A toggle clamp has to hang at a compound angle under a level steel plate on a jig. This part connects the two and never comes off the plate. Ten a year.

Clamp axes from its front bolt: X forward along the arm, Z toward the lever's grip, Y to complete a right-handed set.

1. The clamp's base plates straddle the part, 12 mm apart, and cover X −38 to 11. The two bolts run in 8 mm sleeves at X 0 and −30.
2. The plate's underside crosses the Z axis at −83.8. Its normal is (0.123, −0.469, −0.874).
3. Two 4 mm pins, pressed into the part and a slip fit in the plate, stand square to the plate, 4 mm out of it, and place the part. They meet it at X −24 and 4, Y −1.
4. A frame tube passes 20 mm in front of the front bolt.
5. Load: 1 kN along +Z at X 104, pulling the clamp away from the plate.
6. The jig is carried by hand, so weight matters.

It stays on a steel plate for good, so it is welded there and made of S355, milled 12 mm thick to fill the gap between the clamp's plates.

The outline follows the clamp's base, 49 mm wide, and tapers on the rear edge toward the plate. The front edge at X 11 stays 9 mm off the tube. The upper end is cut at the compound angle, so it lies flat on the plate. Two blind 4 mm holes there, square to the plate, take the placing pins with a press fit.

The pull bends it by 1 kN × 117.5 mm = 118 N m, the same all the way up. A slot of 20 × 48 mm takes 80 g from the middle, where bending does least. The two flanks, 14.5 × 12 mm at the slot's middle and 34.5 mm apart, carry 3.4 kN each from bending plus 0.5 kN of pull, about 22 MPa on average. At the front edge it rises to about 30 MPa, little for S355.

The sleeve bores are reamed through. Each takes up to 4.5 kN, or 47 MPa of bearing.

CAD program (FreeCAD, mm):

```python
"""Near hanger, built as its mirror image and then mirrored.

The origin is the clamp's lever pivot, 34 mm from the front bolt toward the grip: the bolts lie at Z -34.
"""

import math
import FreeCAD as App
import Part
from FreeCAD import Vector

TUBE = 30
FRAME_L = 564
END_Y = FRAME_L / 2
END_MID = END_Y - TUBE / 2
OFF_SIZE = 0.02  # a seat is so much under size for a pressed pin or key, and over it for a slip fit
LEAD_IN = 0.3
REAM_STOCK = 0.2
DRILL_ANGLE = 140
TONGUE_T = 12
BASE_FRONT = 11
BASE_REAR = -38
BASE_BOLTS = ((0, -34), (-30, -34))
BOLT_SLEEVE = 8
TONGUE_END = -24
TILT = 28  # of the clamp
ANGLED_AT, SPLAY = Vector(-87, 241, -89), 8
tilt, splay = math.radians(TILT), math.radians(SPLAY)
ANGLED_LEVER = Vector(math.sin(tilt) * math.cos(splay), math.sin(splay), -math.cos(tilt) * math.cos(splay))
ANGLED_ARM = Vector(-math.sin(tilt) * math.sin(splay), math.cos(splay), math.cos(tilt) * math.sin(splay))
CLAMP_PAD_X = -132
CLAMP_PAD_H = 14
HANGER_SLOT_W, HANGER_SLOT_L, HANGER_SLOT_Z, HANGER_TAPER = 20, 48, -86, 9
PEG, PEG_IN, PEG_X, PEG_Y = 4, 4, (-24, 4), 1  # two pins place the hanger on its plate for welding
Y, Z = Vector(0, 1, 0), Vector(0, 0, 1)

ANGLED = App.Placement(ANGLED_AT, App.Rotation(ANGLED_ARM, ANGLED_LEVER.cross(ANGLED_ARM), ANGLED_LEVER, "ZXY"))
BRACKET_PLATE = App.Placement(Vector(CLAMP_PAD_X, END_MID, CLAMP_PAD_H), App.Rotation())


def face_at(at, out):
    """A hole's mouth: z points out of the material."""
    return App.Placement(at, App.Rotation(Z, out))


def bore(body, places, *wall):
    """A round hole whose wall runs through these (diameter, depth) points."""
    points = [Vector(0, 0, 0)] + [Vector(d / 2, 0, -depth) for d, depth in wall]
    if points[-1].x:
        points.append(Vector(0, 0, points[-1].z))
    profile = Part.Face(Part.makePolygon(points + points[:1]))
    cutter = profile.revolve(Vector(0, 0, 0), Z, 360)
    for place in places:
        body = body.cut(cutter.transformed(place.toMatrix()))
    return body


def chamfered(d, edge, depth, both):
    return [(d + 2 * edge, 0), (d, edge)] + ([(d, depth - edge), (d + 2 * edge, depth)] if both else [(d, depth)])


def drill_point(d, start, end):
    return [(d, start), (d, end), (0, end + d / 2 / math.tan(math.radians(DRILL_ANGLE / 2)))]


def pilot(d):
    """The drill before a reamer."""
    return round(round(d, 1) - REAM_STOCK, 2)


def reamed(body, places, d, depth, blind=False, both=False):
    wall = chamfered(d, LEAD_IN, depth, both)
    if blind:
        wall += drill_point(pilot(d), depth, depth + 1)
    return bore(body, places, *wall)


HANGER_FACE = ANGLED.inverse() * BRACKET_PLATE  # the plate's underside
HANGER_OUT = HANGER_FACE.Rotation.multVec(Z)


def on_hanger_face(x, y):
    """The point of the hanger's face at this x and y."""
    at, out = HANGER_FACE.Base, HANGER_OUT
    return Vector(x, y, at.z - (out.x * (x - at.x) + out.y * (y - at.y)) / out.z)


PEGS = [on_hanger_face(x, PEG_Y) for x in PEG_X]


def make_far_hanger():
    top = HANGER_SLOT_Z - HANGER_SLOT_L
    side = -TONGUE_T / 2
    outline = [(BASE_REAR + HANGER_TAPER, top), (BASE_FRONT, top), (BASE_FRONT, TONGUE_END), (BASE_REAR, TONGUE_END), (BASE_REAR, HANGER_SLOT_Z)]
    points = [Vector(x, side, z) for x, z in outline]
    hanger = Part.Face(Part.makePolygon(points + points[:1])).extrude(Y * TONGUE_T)

    middle = (BASE_REAR + BASE_FRONT) / 2
    r = HANGER_SLOT_W / 2
    low = HANGER_SLOT_Z - HANGER_SLOT_L / 2 + r
    high = HANGER_SLOT_Z + HANGER_SLOT_L / 2 - r
    a, b = Vector(middle - r, side, high), Vector(middle + r, side, high)
    c, d = Vector(middle + r, side, low), Vector(middle - r, side, low)
    slot = Part.Wire([
        Part.Arc(a, Vector(middle, side, high + r), b).toShape(),
        Part.LineSegment(b, c).toShape(),
        Part.Arc(c, Vector(middle, side, low - r), d).toShape(),
        Part.LineSegment(d, a).toShape(),
    ])
    hanger = hanger.cut(Part.Face(slot).extrude(Y * TONGUE_T))

    bolts = [face_at(Vector(x, TONGUE_T / 2, z), Y) for x, z in BASE_BOLTS]
    hanger = reamed(hanger, bolts, BOLT_SLEEVE, TONGUE_T, both=True)

    beyond = Part.makeBox(200, 200, 50, Vector(-100, -100, 0))
    hanger = hanger.cut(beyond.transformed(HANGER_FACE.toMatrix()))
    pegs = [face_at(point, HANGER_OUT) for point in PEGS]
    return reamed(hanger, pegs, PEG - OFF_SIZE, PEG_IN + 0.5, blind=True)


piece = make_far_hanger()

result = piece.mirror(Vector(0, 0, 0), Y)
Part.show(result)
```
